The caddy of a pool robot needs a place to wind up about 1.5 m of spare mains lead, 7 mm thick, behind its post. The post is an aluminium box section, 84 mm wide and 28 mm deep. One hole for a 3.9 mm thread-forming screw is drilled in the middle of its rear wall, which is 2 mm thick; take this hole as the datum. Nothing else holds the part, so it must not swivel when someone tugs the lead sideways or leans on it with 30 N at its far end. It gets wet and stands in the sun. Quantity: 12,000 a year.

One screw can't stop a hook from swivelling, so the hook grips the post itself. A channel, 36 mm high, wraps the rear wall and runs forward along both sides for the post's full 28 mm, with 0.5 mm of play a side at its mouth and 0.2 mm at the rear wall. The screw then has to hold it on and keep it from tipping: it sits just 9.7 mm above the hook's lower edge, so 30 N at a horn's tip pulls at it with 30 x 63 / 9.7 = 195 N. Its thread in 2 mm of aluminium bears that easily.

Two horns stand out 58 mm to the rear, at the post's two edges. One turn round both takes about 0.24 m of lead, so 1.5 m winds up in seven turns. The horns' flanks draw in by 1 mm each toward the tips, so without a lip the turns would slide off when the caddy is tipped back to be wheeled. Each horn therefore has a lip on top of its tip, 6 mm high and 2.5 mm thick. That leaves 55.5 mm between lip and rear wall, and the seven turns need 49 mm in one layer.

Each horn is an 18 x 22 mm box with 2.5 mm walls, hollow from the post's side. With 30 N at its tip it sees 1,740 / 970 = 1.8 MPa, little for polypropylene. The rear wall is the weak spot: it carries the same load from horn to screw as a twist of 30 x 60 = 1,800 N mm. At 3.4 mm, the caddy's usual wall, that would make 3 x 1,800 / (36 x 3.4²) = 13 MPa. Polypropylene yields in shear at about 17 MPa, and at less when the sun has warmed it, so this wall is 5 mm thick. In so stout a strip the factor of 3 grows to 3.3, which makes 3.3 x 1,800 / (36 x 5²) = 6.6 MPa. Beside the windows described below, where perhaps only the 24 mm under them bear the twist, the factor is 3.5 and the stress at most 3.5 x 1,800 / (24 x 5²) = 10.5 MPa. A screw 13 mm long still reaches 6 mm past the post's wall. The grade must be stabilised against UV, as plain polypropylene turns brittle in the sun. The hollows keep the horns' flanks and undersides at an even 2.5 mm, and the same core that forms the channel forms them, so the mould needs no slides. To form the lips as well, the core reaches through a window in the rear wall above each horn, 16 mm wide and 8.5 mm high, which ends just short of the channel's side. So that the core can draw out again, the horn's top rises by 1° toward the lip, over the lip's width; there its wall grows from 2.5 to 4.6 mm.

CAD program (CadQuery, mm):

```python
"""Cord hook. The origin lies on the post's front face, in line with the screw hole; the post's rear face is at x = -28. x points forward, z up the post."""

import math
import cadquery as cq

WALL = 2.5  # horns and their lips
CLEAR_4 = 4.5
REAR_WALL = 5  # a load on a horn twists it
POST_W = 84
POST_D = 28
HORN_L = 58


def slope(length, angle):
    return abs(length) * math.tan(math.radians(angle))


def outline(width, height, r=0):
    """A rectangle, rounded where a radius is given."""
    sketch = cq.Sketch().rect(width, height)
    return sketch.vertices().fillet(r) if r else sketch


def pad(a, b, y0, y1, z0, z1, r=0, draft=1.0):
    """A drafted extrusion along x that has its full size at a and narrows toward b."""
    by = slope(b - a, draft)
    start = outline(y1 - y0, z1 - z0, r)
    end = outline(y1 - y0 - 2 * by, z1 - z0 - 2 * by, max(r - by, 0.5) if r else 0)
    return (
        cq.Workplane("YZ", origin=(a, (y0 + y1) / 2, (z0 + z1) / 2))
        .placeSketch(start, end.moved(cq.Location(cq.Vector(0, 0, b - a))))
        .loft(ruled=True)
    )


def horns(a, b, half=9, low=-8, top=14, r=3):
    """The pads of both horns, or others in line with them."""
    y = POST_W / 2 - 8
    return pad(a, b, y - half, y + half, low, top, r).mirror("XZ", union=True)


back, half = -POST_D - REAR_WALL, POST_W / 2
tip = back - HORN_L

hook = pad(0, back, -half - 3.4, half + 3.4, -10, 26, draft=0.6)
hook = hook.cut(pad(0, -POST_D, -half - 0.5, half + 0.5, -20, 36, draft=0.6))
hook = hook.union(horns(back + 1, tip))
# A block on each horn, of which the core's way through the rear wall leaves the lip and a top that rises toward it
hook = hook.union(horns(back + 1, tip, 7.5, 8, 22.1, 2))
hook = hook.cut(horns(-POST_D, tip + WALL, 8, 14, 22.5, 0))
hook = hook.cut(horns(-POST_D, tip + WALL, 9 - WALL, -8 + WALL, 14 - WALL, 3 - WALL))
hook = hook.cut(cq.Workplane("YZ", origin=(back - 1, 0, 0)).circle(CLEAR_4 / 2).extrude(1 - back))

result = hook
```
